The top run of a rubber track needs holding up just ahead of the drive sprocket. Two discs on one turning axle do it, one on each side of the track's drive lugs; please design the disc.

Take the outer face of the axle bearing's inner ring (18 mm across) as zero, measuring outward. The lugs reach to 7 mm and the band's edge lies at 37 mm. The band's inner face runs 44 mm above the axle's centre. The axle is 11.96 mm across up to 24.5 mm, then M10, with a 20 mm washer and a lock nut that clamp the disc against the bearing.

In reverse at full pull the band presses on each disc with about 185 N, at some 200 rpm. Expect wet grit and disinfectant. The vehicle has a mass limit, so keep it light. We build 240 discs a year.

The load is small, so mass and clearances shape this disc. It is turned from 6061-T6 and left uncoated.

The band's height makes it 88 mm across. The rim runs from 11 to 31 mm, which clears the lugs by 4 mm and stays 6 mm inside the band's edge. Rim and web are both 4 mm thick: the back is recessed by 8 mm and the front turned out to match. Eight 10 mm holes lighten the web, and 2 mm fillets ease its corners.

At the middle, a nose 17.5 mm across reaches the bearing and touches only the inner ring. The boss ends at 26 mm, 1.5 mm past the axle's plain part, so the washer clamps the disc and not the axle's shoulder. The 12 mm bore slips over the axle.

The model, in FreeCAD:

```python
"""Return roller."""

import math

import FreeCAD as App
import Part
from FreeCAD import Vector

ROLLER_WHEEL = dict(d=88, holes=8, hole_d=10, circle=60)
WHEEL_BACK, WHEEL_WEB, WHEEL_BOSS, WHEEL_FACE = 11, 23, 26, 31  # from the bearing's face
WHEEL_RECESS = 8  # in the back of each wheel
WHEEL_RIM, WHEEL_BOSS_D, WHEEL_NOSE_D, WHEEL_FILLET = 4, 28, 17.5, 2
WHEEL_BEARING = (12, 32, 10)  # 6201-2RS


def half_section(*corners):
    """Half the section of a turned piece. A corner is (diameter, z), or (diameter, z, chamfer)."""
    spots, points = [Vector(c[0] / 2, 0, c[1]) for c in corners], []
    for k, (corner, spot) in enumerate(zip(corners, spots)):
        neighbours = (spots[k - 1], spots[(k + 1) % len(spots)])
        points += [spot + (other - spot).normalize() * corner[2] for other in neighbours] if len(corner) > 2 else [spot]
    return Part.Face(Part.makePolygon(points + points[:1]))


def turned(section):
    """The section revolved about the z axis."""
    return section.revolve(Vector(0, 0, 0), Vector(0, 0, 1), 360)


def edges_at(shape, z):
    """The edges centred at height z."""
    return [e for e in shape.Edges if abs(e.CenterOfMass.z - z) < 1e-4]


def wheel(d, holes, hole_d, circle, recessed=True):
    """A dished disc; its nose bears on the bearing's inner ring at z = 0."""
    bore, lip = WHEEL_BEARING[0], d - 2 * WHEEL_RIM
    disc = turned(half_section((bore, 0, 0.5), (WHEEL_NOSE_D, 0, 0.3), (WHEEL_NOSE_D, 3), (WHEEL_BOSS_D, WHEEL_BACK), (d, WHEEL_BACK, 1), (d, WHEEL_FACE, 1),
                               (lip, WHEEL_FACE), (lip, WHEEL_WEB), (WHEEL_BOSS_D, WHEEL_WEB), (WHEEL_BOSS_D, WHEEL_BOSS), (bore, WHEEL_BOSS)))
    disc = disc.makeFillet(WHEEL_FILLET, edges_at(disc, WHEEL_WEB))
    if recessed:
        floor = WHEEL_BACK + WHEEL_RECESS
        disc = disc.cut(turned(half_section((WHEEL_BOSS_D, WHEEL_BACK), (lip, WHEEL_BACK), (lip, floor), (WHEEL_BOSS_D, floor))))
        disc = disc.makeFillet(WHEEL_FILLET, edges_at(disc, floor))
    for k in range(holes):
        angle = 2 * math.pi * k / holes
        spot = Vector(circle / 2 * math.cos(angle), circle / 2 * math.sin(angle), 0)
        disc = disc.cut(Part.makeCylinder(hole_d / 2, WHEEL_FACE, spot))
    return disc


result = wheel(**ROLLER_WHEEL)
Part.show(result)
```
